Please design the outer drum of an actuator's load brake. One stands on each side of a middle drum, 32 mm across, that is fixed to the screw. The thrust, up to 5,000 N, passes through it from a needle bearing to a friction disc. Under load it must stand still while the screw drives against that load and turns inside it. When the screw would run back, the spring locks the drum to it, and the drum's friction on the disc brakes both.

Zero is the middle drum's end face, and distances run outward.
- Screw journal: 11.95 mm.
- Needle thrust bearing with washers: 26 across, 12 bore, from 0 to 4.
- Wrap spring: wire 1 wide and 1.8 high, free bore 31.6. It covers all three drums and reaches 9.8 from zero; it must not wander outward.
- Friction disc: 28 across, at 11.15.
- A fixed sleeve with a 37 mm bore surrounds everything.

Grease-lubricated. Two per actuator, so 8,000 a year.

If the bearing simply stood between the drums, the spring would have to cross a 4 mm gap. So the bearing sits in a recess, 27 across and 3.85 deep, which brings the drums within 0.15 mm of each other. The 1 mm wire then bridges the gap, even with 0.3 mm chamfers.

The drum is 32 mm, equal to the middle one, and 10 long. A 35 mm flange behind it keeps the spring centred and still clears the sleeve by 1 mm a side. Around the recess 2.5 mm of wall remain under the spring's grip, and 7.1 mm of solid web carry the thrust from needles to disc.

The bore is 12 mm, free on the journal. Spring, bearing and disc all rub or roll on this part, so it is turned from 16MnCr5, case hardened and ground.

CAD program (CadQuery, mm):

```python
"""Brake hub. Z runs outward from its inner face, which lies 0.15 from the middle drum's end face."""

import cadquery as cq

EDGE = 0.5
JOURNAL_D = 12
HUB_D = 32
DRUM_L = 10
FLANGE_D = 35
HUB_L = 11
HUB_GAP = 0.15
LEAD_IN = 0.3
NEEDLE_D = 26
NEEDLE_T = 4
RECESS_D, RECESS_L = NEEDLE_D + 2 * EDGE, NEEDLE_T - HUB_GAP


def rim(part, d, z):
    """The circular edges of one diameter at the given height."""
    circles = part.edges("%CIRCLE").vals()
    return [e for e in circles if abs(2 * e.radius() - d) + abs(e.Center().z - z) < 1e-4]


hub = (
    cq.Workplane("XY")
    .circle(HUB_D / 2)
    .extrude(DRUM_L)
    .faces(">Z")
    .workplane()
    .circle(FLANGE_D / 2)
    .extrude(HUB_L - DRUM_L)
    .faces(">Z")
    .workplane()
    .hole(JOURNAL_D)
    .faces("<Z")
    .workplane()
    .hole(RECESS_D, RECESS_L)
)
hub = hub.newObject(rim(hub, RECESS_D, RECESS_L) + rim(hub, HUB_D, DRUM_L)).fillet(EDGE)
hub = hub.newObject(rim(hub, HUB_D, 0)).chamfer(LEAD_IN)

result = hub
```
